A robot vacuum's dirt bin drops into a well from above. Design the well, 10,000 a year.

Datum: the chassis floor, midway between two pegs, 3.5 mm thick at the floor, 3.3 mm at the tip and 1.9 mm tall, at x ±70; y points rearward.

- The bin's underside stands at z 2. There the bin reaches x ±101 and y -27.6 to 27.7. Its front leans forward by 15 degrees, its other walls outward by 0.6 degrees; upright corners have an 8 mm radius. A moulding mark sticks out under its centre.
- Foam seals press on the bin itself: in front, 51 x 29 mm, centred at z 87; behind, 115 x 29 mm, centred at z 95. The ducts that carry them, up to 54 mm wide in front and 118 mm behind, end 2.7 mm from the bin. Both foams must be squeezed from 4 to 2.7 mm, so the bin may not drift forward by more than about 0.1 mm.
- The body's top tray lies at z 111.8. Ribs under it at x ±80, 20 mm long and 2.8 mm deep, keep the well's rim between y -60.3 and 32.
- The chassis floor has a recess, 7 mm across and 0.6 mm deep, at x 0, y -9, for the well's own moulding mark.
- Room: x ±105 up to z 77, ±107 above.

A foot on the cover can send up to 150 N down through the bin. Dust and warm air surround it.

The well copies the bin's wedge with 0.8 mm of room, so the bin drops in freely and tightens only at the end. I mould it in glass-filled PBT, which holds its size, with 2 mm walls. The lean and draft let its walls leave the mould.

Walls alone would let the bin drift by 0.8 mm and spoil one seal. Two rails on the front wall, at x ±60, fill 0.7 mm of that gap. The bin bears on them, and they set the squeeze of both foams. Both run right down to the well's floor at the same height from the wall. If they ended 6 mm above it, their lower ends would overhang the leaning wall below by about 0.9 mm and trap the mould's core.

The rails leave the bin 0.1 mm, but the well can move too: by 0.1 mm on its pegs, and a plain rim by 0.3 mm before it meets the tray's ribs. The bin could thus drift forward by nearly 0.4 mm at the seals, which is too much. So the rim has two pads on its front, 0.3 mm thick, at x ±80, which bear on the ribs; the drift at the seals is then little more than the rails' 0.1 mm.

The foams must touch the bin, so the walls are notched there: from 56 mm wide in front and from 120 mm behind, both open at the top so that the mould's core can form them.

I gate the well from below at y -9, where the chassis's recess takes its mark. The floor lies flat on the chassis, so the foot's 150 N only compresses it. A recess 0.6 mm deep under the bin's centre takes the moulding mark, which would otherwise lift the bin. One peg enters a 3.7 mm hole, the other a slot with 0.5 mm more each way for shrinkage.

The model, in build123d:

```python
"""Bin well, in the robot's coordinates: the brief's datum lies at x 0, y -5, z 11.2."""

import math
from build123d import *

SIDES = (1, -1)  # left, right
DRAFT = 1.0
DEEP = 0.6
WALL = 3.2
LEAD_IN = 0.4
HALF = 171.5
UNDER = 8
FLOOR = UNDER + WALL
TRAY = 126
TRAY_T = 3
WEDGE, WELL_X, WELL_Y, WELL_T = 15, 103.8, (-35, 25.5), 2  # the bin well at the floor; its front leans by the wedge angle
BIN_GAP = 0.8
WELL_PEGS, WELL_HOLE, WELL_SLOT = [(s * 70, -5) for s in SIDES], 3.7, 0.5  # one peg stands in a hole, the other in a slot with this much room either way
BIN_GATE = (0, -5)
RELIEF_D = 7
RELIEF = 0.6
INLET = (20, 89, 107)
OUTLET = (52, 97, 115)
BIN_IN = WELL_T + BIN_GAP
BIN_FLOOR = FLOOR + WELL_T


def polar(r, angle, centre=(0, 0)):
    return centre[0] + r * math.cos(math.radians(angle)), centre[1] + r * math.sin(math.radians(angle))


def lean(height, angle=DEEP):
    return height * math.tan(math.radians(angle))


def flat(edges):
    """The face inside a closed chain of edges, looking up."""
    face = Face(Wire(edges))
    return face if face.normal_at().Z > 0 else -face


def outline(*corners, r=0):
    """A polygon; a third number is that corner's own radius."""
    face = flat(Wire.make_polygon([c[:2] for c in corners]).edges())
    for c in corners:
        if radius := (c[2] if len(c) > 2 else r):
            face = face.fillet_2d(radius, [face.vertices().sort_by_distance(c[:2])[0]])
    return face


def rect(x0, x1, y0, y1, r=0):
    return outline((x0, y0), (x1, y0), (x1, y1), (x0, y1), r=r)


def discs(d, *centres):
    return [Face(Wire.make_circle(d / 2, Plane((*c[:2], 0)))) for c in centres or [(0, 0)]]


def band(*circles):
    """The outline of a band drawn anticlockwise round circles (x, y, r)."""
    pairs = list(zip(circles, circles[1:] + circles[:1]))
    ways = [math.degrees(math.atan2(b[1] - a[1], b[0] - a[0]) - math.acos((a[2] - b[2]) / math.dist(a[:2], b[:2]))) for a, b in pairs]
    edges = []
    for (a, b), before, way in zip(pairs, ways[-1:] + ways, ways):
        edges.append(Edge.make_three_point_arc(*(polar(a[2], before + (way - before) % 360 * t, a) for t in (0, 0.5, 1))))
        edges.append(Edge.make_line(polar(a[2], way, a), polar(b[2], way, b)))
    return flat(edges)


def prism(faces, z0, z1, draft=DRAFT, on=Plane.XY):
    """Solids that have these outlines at z0 and lean in by the draft on their way to z1."""
    solids = []
    for face in faces if isinstance(faces, list) else (faces.sketch if isinstance(faces, BuildSketch) else faces).faces():
        solid = Solid.extrude(Pos(0, 0, z0) * face, (0, 0, z1 - z0))
        if draft:
            walls = [f for f in solid.faces() if abs(f.normal_at().Z) < 0.5]
            solid = solid.draft(walls, Plane((0, 0, z0), z_dir=(0, 0, z1 - z0)), draft)
        solids.append(on.location * solid)
    return solids


def pad(faces, z0, z1, draft=DRAFT, on=Plane.XY, mode=Mode.ADD):
    """Extrudes outlines, with draft, onto the piece being built."""
    add(prism(faces, z0, z1, draft, on), mode=mode)


def pocket(faces, z0, z1, draft=DRAFT, on=Plane.XY):
    pad(faces, z0, z1, draft, on, Mode.SUBTRACT)


def turned(*corners):
    """A profile of (radius, height) corners, revolved about z."""
    return Solid.revolve(Plane.XZ.location * outline(*corners), 360, Axis.Z)


def holes(d, centres, mouth, floor, on=Plane.XY, lead=LEAD_IN, draft=0):
    """Bores with a lead-in at the mouth."""
    way = math.copysign(1, floor - mouth)
    pin = turned((0, mouth), (d / 2 + lead, mouth), (d / 2, mouth + way * lead), (d / 2 - lean(abs(floor - mouth), draft), floor), (0, floor))
    add([on.location * Pos(*c[:2]) * pin for c in centres], mode=Mode.SUBTRACT)


FACING = Plane(origin=(0, 0, 0), x_dir=(1, 0, 0), z_dir=(0, -1, 0))  # x, z drawn; extruded toward the front, so depths are -y


def wedge_y(inset, z):
    """Front face of the well, or of what lies inset in it, at a height."""
    return WELL_Y[0] - lean(z - FLOOR, WEDGE) + inset / math.cos(math.radians(WEDGE))


def wedge_back(inset, z):
    return WELL_Y[1] - inset + lean(z - FLOOR)


def wedge(inset, z0, z1):
    """The shape of well and bin: narrower toward the floor, so that the bin draws onto both gaskets."""
    side = outline((wedge_y(inset, z0), z0), (wedge_back(inset, z0), z0), (wedge_back(inset, z1), z1), (wedge_y(inset, z1), z1))
    x = WELL_X - inset + lean(z0 - FLOOR)
    block = (prism(side, -HALF, HALF, 0, Plane.YZ)[0] & prism(rect(-x, x, -HALF, HALF), z0, z1, -DEEP)[0]).solid()
    return block.fillet(11 - inset, [e for e in block.edges() if e.bounding_box().size.Z > 10])


def well_notches():
    return [n for (x, z, _), y0, y1 in ((INLET, 40, 70), (OUTLET, -10, -30))
            for n in prism(outline((-x - 8, z - 11), (x + 8, z - 11), (x + 9, TRAY), (-x - 9, TRAY)), y0, y1, 0, FACING)]


with BuildPart() as well:
    add(wedge(0, FLOOR, TRAY - TRAY_T - 0.05))
    add([wedge(WELL_T, BIN_FLOOR, TRAY), *well_notches()], mode=Mode.SUBTRACT)
    rail = outline(*((wedge_y(inset, z), z) for inset, z in ((1, BIN_FLOOR - 1), (BIN_IN - 0.1, BIN_FLOOR - 1), (BIN_IN - 0.1, TRAY - 8), (1, TRAY - 4))))  # rooted in the floor, so that the core draws
    for x in (-60, 60):  # the bin bears on these, which sets the squeeze of both gaskets
        pad(rail, x - 1, x + 1, 0, Plane.YZ)
    rim = TRAY - TRAY_T - 0.05
    stop = outline(*((wedge_y(inset, z), z) for inset, z in ((1, rim - 5), (-0.3, rim - 3), (-0.3, rim), (1, rim))))
    for x in (-80, 80):  # these bear on the tray's ribs and keep the rim from drifting forward
        pad(stop, x - 5, x + 5, 0, Plane.YZ)
    pocket(discs(RELIEF_D, BIN_GATE), BIN_FLOOR, BIN_FLOOR - RELIEF)
    holes(WELL_HOLE, WELL_PEGS[:1], FLOOR, BIN_FLOOR)
    pocket(Pos(*WELL_PEGS[1]) * band(*((s * WELL_SLOT, 0, WELL_HOLE / 2) for s in SIDES)), FLOOR, BIN_FLOOR, 0)

result = well.part
```
